The brace ties a stool's leg to a collar that slides on the central post, and also has to stop the leg when it folds. Its two pivots are 167 mm apart, both on 5 mm rivets. Take the collar pivot as datum.

- Collar end: held between two ears, spaced to suit you, with rounded ends of 8.5 mm radius about the pivot.
- Leg end: the leg, 14 mm wide and 4 mm thick, lies flat against one face of the brace. Its own upper pivot is 217 mm from the shared one. From 33 to 85 mm below that upper pivot the leg steps sideways, away from the brace.

Standing, the brace carries up to 460 N of tension. Folding must end when the two bars are 3.1° apart, so that the linkage can open again. Hands and damp bags call for a lasting bright surface. Make 60,000 a year.

This is a flat link in tension: S235 strip, 14 × 3 mm, with round ends and 5.2 mm holes. The leg's mid-plane lies 3.5 mm to one side. If the brace takes all of that bending, the section at the hole sees 1,610 / 13.2 + 460 / 26.4 = 139 MPa, below the yield of 235 MPa.

The fold stop is pressed from the link itself. A 3 mm pip, half-sheared 1.5 mm high, stands in the leg's plane and meets the leg's edge. I put it 42 mm from the collar pivot. That is clear of the ears, and it meets the leg about 92 mm below its upper pivot, where the bar is flat again after its step. To stop at 3.1° the pip sits 1.7 mm off the centre line, 3.8 mm from the edge.

The link is pierced, half-sheared and then blanked, so the pip is formed before the nearby edge is cut. Chrome finishes it.

The model, in CadQuery:

```python
"""Brace."""

from math import asin, cos, degrees, radians, sin, tan
import cadquery as cq

UPPER_R, LOWER_R = 28, 26  # post axis to the collars' rivets; the lower ones lie further in, which helps the folded legs to open
LEG_SPAN, BRACE_SPAN = 217, 167  # between rivets
INSET = UPPER_R - LOWER_R
FOLDED = 8  # leg to post on the fold stop, 10 degrees short of dead centre
FOLDED_BRACE = degrees(asin((LEG_SPAN * sin(radians(FOLDED)) + INSET) / BRACE_SPAN))
BAR_W, BRACE_T = 14, 3
PIP_D, PIP_H, PIP_X = 3, 1.5, 42  # the fold stop: a half-sheared pip on the brace, which the leg's edge meets
PIP_Y = (BRACE_SPAN - PIP_X) * tan(radians(FOLDED_BRACE - FOLDED)) - (BAR_W + PIP_D) / 2 / cos(radians(FOLDED_BRACE - FOLDED))
RIVET_HOLE = 5.2

brace = (
    cq.Workplane("XY")
    .moveTo(BRACE_SPAN / 2, 0)
    .slot2D(BRACE_SPAN + BAR_W, BAR_W)
    .pushPoints([(0, 0), (BRACE_SPAN, 0)])
    .circle(RIVET_HOLE / 2)
    .extrude(BRACE_T / 2, both=True)
)
pip = cq.Workplane("XY", origin=(PIP_X, PIP_Y, BRACE_T / 2)).circle(PIP_D / 2).extrude(PIP_H)
dimple = cq.Workplane("XY", origin=(PIP_X, PIP_Y, -BRACE_T / 2)).circle(PIP_D / 2).extrude(PIP_H)

result = brace.union(pip).cut(dimple)
```
